- A small free wheel that catches a two-wheeled toy car when it leans. It is off the floor while the car stands level.
- Its axis is 11 mm above the floor. The gap under it should be 1 to 2.5 mm.
- It turns on a plastic journal of 5.6 mm. Measured from the journal's shoulder, which is 7.6 mm across, a retaining head begins at 5.5 mm. The head is 6.8 mm across and 1.6 mm thick, and must not stand proud.
- A mudguard arches over it at 10.1 mm radius and ends 8.5 mm from the shoulder.
- Load: up to 60 N when a child leans on the toy. Floor speed is up to 1.1 m/s. It gets no grease after assembly.
- Indoor floors, with dust and hair.
- 400,000 a year.

A roller that may run dry on a plastic journal wants a slippery, hard-wearing material, so this is moulded acetal without a bush.

The radius is 9.3 mm, which leaves 1.7 mm to the floor and 0.8 mm to the mudguard. At 1.1 m/s it turns at about 1,130 rpm.

The bore is 5.8 mm, for 0.2 mm of running clearance. The hub is 5.1 mm long in a 5.5 mm space, so it floats by 0.4 mm. Under 60 N the bearing pressure is about 60 / (5.6 x 4.8) = 2.2 MPa.

The outer face is dished 2.2 mm deep, so the retaining head sits below the rim. A groove from the inner side separates hub and rim, which avoids a thick section that would sink and go out of round. The tread is highest in the middle, where the mould parts, and its shoulders are rounded by 1.6 mm.

CAD program (build123d, mm):

```python
"""Roller."""

from functools import cache
from build123d import *

RUN = 0.2  # running clearance on the diameter of moulded bores
ROLLER_R, ROLLER_W = 9.3, 7.3  # the rollers ride clear of the floor, and catch the toy when it has rocked 1.5 degrees
JOURNAL_D = 5.6
PIN_HEAD_D = 6.8
DISH_R, DISH_DEPTH = 5.7, 2.2


@cache
def make_roller():
    floor, bore = ROLLER_W - DISH_DEPTH, (JOURNAL_D + RUN) / 2
    with BuildPart() as roller:
        with BuildSketch(Plane.XZ) as section:
            Polygon((bore + 0.3, 0), (bore + 1.4, 0), (bore + 1.5, floor - 1.8), (ROLLER_R - 2.9, floor - 0.6), (ROLLER_R - 2.7, 0), (ROLLER_R - 0.3, 0),
                    (ROLLER_R, ROLLER_W / 2), (ROLLER_R - 0.3, ROLLER_W), (DISH_R, ROLLER_W), (PIN_HEAD_D / 2 + 0.5, floor), (bore, floor), (bore, 0.3), align=None)
            fillet(section.vertices().group_by(Axis.X)[-2], 1.6)
            fillet(section.vertices().group_by(Axis.Y)[-1].sort_by(Axis.X)[0], 1.2)
        revolve(axis=Axis.Z)
    return roller.part


result = make_roller()
```
